The back half of a motor's terminal box, splashed with coolant. Datum: the box's centre on the motor's flat mounting pad; x across, y up, z outward.

- Pad: M4 threads at x ±16, y ±37, and one for the supply's earth screw at x 16, y −26. Nine leads come out of a 20 mm hole at x 0, y 31, through a grommet that needs a 14 mm hole in 2.5 mm sheet; its lips are 18 mm across and 2 mm thick.
- Pad gasket: rubber frame, 47 × 90 mm outside, 40 × 82 mm inside, 1.5 mm thick, to be squeezed by a fifth.
- Cover: 60 × 94 mm outline, sealed by a flat gasket, with M3 screws at x ±24.5, y ±41.5.
- Terminal board: two M3 screws at x ±23, y 6, its feet 7.7 mm from the pad.
- The base must connect the earth screw to the motor, though surfaces are painted.
- 3,000 a year.

Earth bond and gasket squeeze are solved by the same feature. Under each of the five M4 holes a foot of 7.5 mm diameter stands 1.2 mm proud. It lands on the pad, stops the 1.5 mm gasket at four fifths of its thickness, and is left bare to conduct, as the pad must be beneath it.

The body is a tray 5.5 mm deep with a 2.5 mm floor, which suits the grommet. Its bosses and draft come straight from the die, so A380 die casting leaves only drilling, tapping and a skim on the earth faces to be machined.

Solid corners carry the M3 threads for the cover. Two raised seats hold the terminal board. Their threads are blind, 4.8 mm deep, because they lie over the gasket and a through hole would let coolant past it. A raised 12 mm seat takes the earth wire.

The part in build123d (millimetres):

```python
"""Box base. Here z = 0 is the tray's underside, 1.2 mm outward of the pad; the feet reach down to the pad."""

from build123d import *

UP = (Align.CENTER, Align.CENTER, Align.MIN)
DOWN = (Align.CENTER, Align.CENTER, Align.MAX)
CLEAR = {3: 3.4, 4: 4.5, 5: 5.5, 8: 9}  # clearance holes, by screw
BOX = (60, 94)
BOX_R = 3
BOX_DRAFT = 1.5
PAD_GASKET = (47, 90, 1.5)
SQUEEZE = 0.8  # fitted over free thickness
BASE_H = 5.5
NOTCH = 10
LID_SCREWS = (BOX[0] - NOTCH - 1, BOX[1] - NOTCH - 1)
BOX_WALL = 2.5
BASE_SCREWS = [(x, y) for x in (-16, 16) for y in (-37, 37)]
EARTH = (16, -26)
EARTH_SEAT = (12, BOX_WALL + 0.5)
FOOT = (7.5, PAD_GASKET[2] * SQUEEZE)  # under each of these screws: it seats on the pad, bare, and limits the squeeze
LEAD_Y = 31
GROMMET = (8.6, 14, 18, 2)  # bore, groove, lips, lip thickness
BOARD_Y = 6
BOARD_Z = 6.5
BOARD_SCREW_X = 23
BOARD_THREAD = 4.8  # blind, as it lies over the gasket's edge


def box_outline(inset=0):
    with BuildSketch() as s:
        RectangleRounded(BOX[0] - 2 * inset, BOX[1] - 2 * inset, BOX_R)
    return s.sketch


def box_corners(size, radius):
    with BuildSketch() as s:
        with GridLocations(*BOX, 2, 2):
            RectangleRounded(2 * size, 2 * size, radius)
    return s.sketch


def base_body(stock=0):
    with BuildPart() as p:
        with BuildSketch(Plane.XY.offset(BASE_H)):
            add(box_outline())
        extrude(amount=-BASE_H, taper=BOX_DRAFT)
        fillet(p.edges().group_by(Axis.Z)[0], 1.5)
        with Locations(*BASE_SCREWS, EARTH):
            Cone(FOOT[0] / 2 - 0.1, FOOT[0] / 2, FOOT[1] + stock, align=DOWN)
    return p.part


def base_casting(stock=0):
    """A shallow tray with pads for the cover, the terminal board and the earth wire."""
    with BuildPart() as p:
        add(base_body(stock))
        with BuildPart(mode=Mode.SUBTRACT) as room:
            with BuildSketch(Plane.XY.offset(BASE_H)) as plan:
                add(box_outline(BOX_WALL + 0.5))
                add(box_corners(NOTCH, 4), mode=Mode.SUBTRACT)
                with Locations((0, BOARD_Y)), GridLocations(BOX[0], 0, 2, 1):
                    SlotCenterToCenter(BOX[0] - 2 * BOARD_SCREW_X, 7, mode=Mode.SUBTRACT)
            extrude(amount=BOX_WALL - BASE_H, taper=4)
            fillet(room.edges().group_by(Axis.Z)[0], 0.8)
        with Locations((0, LEAD_Y)):
            Cone(GROMMET[1] / 2, GROMMET[1] / 2 + 0.15, BOX_WALL, align=UP, mode=Mode.SUBTRACT)
        with Locations((0, BOARD_Y, BASE_H)), GridLocations(2 * BOARD_SCREW_X, 0, 2, 1):
            Cone(3.4, 3.3, BOARD_Z - BASE_H, align=UP)
        with Locations((*EARTH, BOX_WALL)):
            Cone(EARTH_SEAT[0] / 2 + 0.1, EARTH_SEAT[0] / 2, EARTH_SEAT[1] + stock - BOX_WALL, align=UP)
    return p.part


with BuildPart() as p:
    add(base_casting())
    with Locations((0, 0, BASE_H)):
        with GridLocations(*LID_SCREWS, 2, 2):
            Hole(1.5)  # M3
        with Locations((0, BOARD_Y, BOARD_Z - BASE_H)), GridLocations(2 * BOARD_SCREW_X, 0, 2, 1):
            Hole(1.5, BOARD_THREAD)  # M3
        with Locations(*BASE_SCREWS, EARTH):
            Hole(CLEAR[4] / 2)

result = p.part
```
